In a robot's wrist two small gear shafts each run in a housing of their own, which is finished on the press and then bolted in. One design should serve both places.

Zero is the casting's face, outward positive. The casting has a 46 mm bore, 26 mm deep, and four M5 threads on a 56 mm circle. The shaft needs two 6001 bearings (12 × 28 × 8), the inner from −11 to −3, the outer from 12 to 20. Its gear starts at 24 and has 14 mm holes over the screws.

In the first place the part is also a journal: a 6814 bearing (70 × 90 × 10) sits from 8.5 to 18.5, and a seal for a 65 mm shaft from 1 to 8, with its lip between 3 and 6. Allow 5 kN on that bearing. In the second place it stands in a recess, 65.5 mm across up to 6.5 and 70.5 mm from there to 18. Grease all round. 600 a year.

Every surface that matters is round and on one axis, so I turn it from C45 bar and add only the screw holes. The outside steps up: a 46 mm spigot, a 65 mm neck for the seal, 70 mm for the large bearing, and a 73 mm collar from 18.5 to 20 that this bearing is pressed against. The collar clears the second recess, so the same part fits there.

The spigot is 11 mm long and takes the 5 kN sideways: 5,000 / (46 × 10) = 11 N/mm² on the bore. The load acts 13.5 mm above the face and the bore answers it 5.5 mm below, so the screws also hold 5,000 × 0.019 = 95 N m of tilt. That is about 1 kN on the farthest one, which an M5 bears easily. Their heads sit in 10 mm counterbores, 10 mm deep, under the gear's holes.

Both small bearings have 28 mm seats, with a 24 mm bore between them as shoulder. The neck begins with a small cone that opens the seal's lip on the way in.

The part in FreeCAD (millimetres):

```python
"""Bearing cartridge. z runs outward along its axis; the casting's face is at z = 44."""

from math import cos, radians, sin

import FreeCAD as App
import Part
from FreeCAD import Vector

LEAD_IN = 0.8
SNUG = 0.02
SLIP = 0.04
CLEAR = {3: 3.4, 4: 4.5, 5: 5.5, 6: 6.6, 8: 9, 10: 11, 12: 13.5, 16: 17.5, 20: 22}  # ISO 273
BEARING = {"6001": (12, 28, 8), "6005": (25, 47, 12), "6205": (25, 52, 15), "6008": (40, 68, 15), "6814": (70, 90, 10)}


def polar(r, angle):
    return r * cos(radians(angle)), r * sin(radians(angle))


def circle(d, count, start=0):
    """Places on a bolt circle, evenly spaced."""
    return tuple(polar(d / 2, start + 360 * k / count) for k in range(count))


KNUCKLE_R = 44
CASE_Y = (47, 90)
CASE_FLOOR = 62
T_MITRE_BACK = 33
CARTRIDGE = (46, 70)
CARTRIDGE_TOP = 64
CARTRIDGE_SCREWS = circle(56, 4, 45)
CARTRIDGE_STEP = (65, CASE_Y[0] + 4)  # the neck's diameter, and the level where it ends
CARTRIDGE_COLLAR = (73, CASE_FLOOR + 0.5)  # its diameter, and the level of the face that the 6814 is pressed up to


def turned(*profile):
    """A profile of (radius, level) revolved about the z axis."""
    points = [Vector(r, 0, z) for r, z in profile]
    face = Part.Face(Part.makePolygon(points + points[:1]))
    return face.revolve(Vector(0, 0, 0), Vector(0, 0, 1), 360)


def rod(d, start, end, at):
    return Part.makeCylinder(d / 2, end - start, Vector(at[0], at[1], start))


def cartridge_profile():
    (nose, flange), (_, seat, width), low, top = CARTRIDGE, BEARING["6001"], T_MITRE_BACK, CARTRIDGE_TOP
    nose, flange, seat, (neck, ledge) = (nose - SLIP) / 2, flange / 2, (seat - SNUG) / 2, CARTRIDGE_STEP
    collar, stop = CARTRIDGE_COLLAR
    return [(12, low + width), (seat, low + width), (seat, low + 0.5), (seat + 0.5, low), (nose - LEAD_IN, low), (nose, low + LEAD_IN), (nose, KNUCKLE_R),
            (neck / 2 - LEAD_IN, KNUCKLE_R), (neck / 2, KNUCKLE_R + 2),  # the cone opens the seal's lip
            (neck / 2, ledge), (flange - LEAD_IN, ledge), (flange, ledge + LEAD_IN), (flange, stop), (collar / 2, stop), (collar / 2, top),
            (seat + 0.5, top), (seat, top - 0.5), (seat, top - width), (12, top - width)]


CARTRIDGE_SEAT = KNUCKLE_R + 10

part = turned(*cartridge_profile())
for at in CARTRIDGE_SCREWS:
    part = part.cut(rod(10, CARTRIDGE_SEAT, CARTRIDGE_SEAT + 10, at))
    part = part.cut(rod(CLEAR[5], CARTRIDGE_SEAT - 11, CARTRIDGE_SEAT, at))

result = part
Part.show(result)
```
